A robot's wrist pitches, and its head nods, in a two-sided fork. Design the side without gears. Positions are from the pivot axis, backward along the fork; depth is from this side's inner face.

- Pivot: a 10 mm trunnion in a 6800 ball bearing, 10 × 19 × 5 mm, pressed in from the inner face.
- Fork base: 7.94 mm thick and 40 mm high, its back face 80 mm from the pivot. It has M4 threads 76 mm back and 12 mm above and below the axis, and 3 mm dowels 17 mm above and below.
- A motor 43 mm in diameter passes through this side, centred 47.5 mm back. The other side carries it.
- In the wrist, a 40 mm motor hangs under the pivot on the fork's middle plane, 17 mm from the inner face. Its top is 22 mm below the axis, and it swings 25° either way.
- Radial load at the pivot: up to 200 N.
- Six a year, indoors.

The bearing must line up with its partner across the fork, so its seat and the two dowel holes are machined in one set-up. I mill the cheek from 6.35 mm 6061-T6 plate. That takes the 5 mm bearing and leaves a 1.35 mm lip behind its outer ring.

The nose round the pivot has a radius of 14 mm. The plate keeps that half height just behind the pivot, so at full swing the hanging motor's edge passes about 1.5 mm below it. Further back the plate widens to 42 mm.

The motor needs a 44 mm hole, wider than the plate itself, so a ring of 25 mm radius surrounds it and leaves 3 mm of wall. With 200 N at the pivot, the two walls carry 200 × 47.5 / 47 = 202 N each. That is only 11 MPa over 3 × 6.35 mm. Local bending governs: 100 N of shear in each wall, on a lever of about 16 mm, gives 100 × 16 / (6.35 × 3² / 6) = 168 MPa. The alloy yields near 270 MPa, so the ring is the weak spot.

Two M4 screws clamp the cheek to the base, and the dowels locate it.

The model, in FreeCAD:

```python
"""Idle cheek. The origin is on the pivot axis, in the fork's middle plane; x runs backward, and the inner face lies at y = 17."""

import math
import FreeCAD as App
import Part
from FreeCAD import Vector

T6 = 6.35
T8 = 7.94
CLEAR = {2.5: 2.9, 3: 3.4, 4: 4.5, 5: 5.5, 6: 6.6, 8: 9, 10: 11}
LEAD = 0.5  # lead-in of seats and spigots
M7 = 0.01
DOWEL = 3
SLIP = 0.02
BEARINGS = {"108": (8, 22, 7), "6800": (10, 19, 5), "6801": (12, 21, 5), "6901": (12, 24, 6), "6804": (20, 32, 7)}
LEFT = Vector(0, -1, 0)
RIGHT = Vector(0, 1, 0)
FOREARM = 250
PINION_TEETH = 19
MODULE = 1
ROLL_FACE = -170
CHEEK_IN, CHEEK_R, CHEEK_HALF, CHEEK_SCREW_Z, CHEEK_DOWEL_Z = 17, 14, 20, 12, 17
WRIST_BASE = FOREARM + ROLL_FACE
SECTOR_TEETH = 76
PITCH_CENTRES = MODULE * (SECTOR_TEETH + PINION_TEETH) / 2
PITCH_MOTOR_D, CHEEK_RING = 43, 25


def on_y(y, points):
    return [Vector(x, y, z) for x, z in points]


def bore(shape, points, out, d, depth, lead=0.0):
    for p in points:
        shape = shape.cut(Part.makeCylinder(d / 2, depth, p, -out))
        if lead:
            shape = shape.cut(Part.makeCone(d / 2 + lead, d / 2, lead, p, -out))
    return shape


def bearing_seat(shape, points, out, bearing, through):
    """M7 seat for the outer ring, on a shoulder that clears the inner one."""
    _, outside, wide = BEARINGS[bearing]
    shape = bore(shape, points, out, outside - 3, through)
    return bore(shape, points, out, outside - M7, wide, LEAD)


CHEEK_OUT = CHEEK_IN + T6
CHEEK_SCREWS = [(WRIST_BASE - T8 / 2, s * CHEEK_SCREW_Z) for s in (-1, 1)]
CHEEK_DOWELS = [(WRIST_BASE - T8 / 2, s * CHEEK_DOWEL_Z) for s in (-1, 1)]
CHEEK_WIDE = CHEEK_HALF + 1


def ring_fillet(z, side, r):
    """Start, middle and end of the fillet from the straight edge at z to the motor's ring."""
    ring = Vector(PITCH_CENTRES, CHEEK_IN, 0)
    reach = math.sqrt((CHEEK_RING + r) ** 2 - (z + r) ** 2)
    centre = Vector(PITCH_CENTRES + side * reach, CHEEK_IN, z + r)
    start = Vector(centre.x, CHEEK_IN, z)
    end = ring + (centre - ring) * (CHEEK_RING / (CHEEK_RING + r))
    to_middle = (start + end) * 0.5 - centre
    return start, centre + to_middle * (r / to_middle.Length), end


def half_outline():
    """The outline's edges above the x axis, from the pivot's round to the wrist's end."""
    front = ring_fillet(CHEEK_R, -1, 5)
    back = ring_fillet(CHEEK_WIDE, 1, 5)
    shoulder, corner = on_y(CHEEK_IN, [(WRIST_BASE - 12, CHEEK_WIDE), (WRIST_BASE, CHEEK_HALF - 1)])
    return [
        Part.LineSegment(Vector(0, CHEEK_IN, CHEEK_R), front[0]).toShape(),
        Part.Arc(*front).toShape(),
        Part.Arc(front[2], Vector(PITCH_CENTRES, CHEEK_IN, CHEEK_RING), back[2]).toShape(),
        Part.Arc(*back).toShape(),
        Part.LineSegment(back[0], shoulder).toShape(),
        Part.LineSegment(shoulder, corner).toShape(),
    ]


half = half_outline()
other_half = [e.mirror(Vector(0, 0, 0), Vector(0, 0, 1)) for e in half]
wrist_end = Part.LineSegment(*on_y(CHEEK_IN, [(WRIST_BASE, CHEEK_HALF - 1), (WRIST_BASE, 1 - CHEEK_HALF)])).toShape()
pivot_round = Part.Arc(*on_y(CHEEK_IN, [(0, -CHEEK_R), (-CHEEK_R, 0), (0, CHEEK_R)])).toShape()
outline = Part.Wire([*half, wrist_end, *other_half[::-1], pivot_round])

plate = Part.Face(outline).extrude(Vector(0, T6, 0))
plate = bearing_seat(plate, [Vector(0, CHEEK_IN, 0)], LEFT, "6800", T6)
plate = bore(plate, on_y(CHEEK_OUT, CHEEK_SCREWS), RIGHT, CLEAR[4], T6)
plate = bore(plate, on_y(CHEEK_OUT, CHEEK_DOWELS), RIGHT, DOWEL + SLIP, T6)
plate = bore(plate, [Vector(PITCH_CENTRES, CHEEK_IN, 0)], LEFT, PITCH_MOTOR_D + 1, T6, 0.3)

result = plate.removeSplitter()
Part.show(result)
```
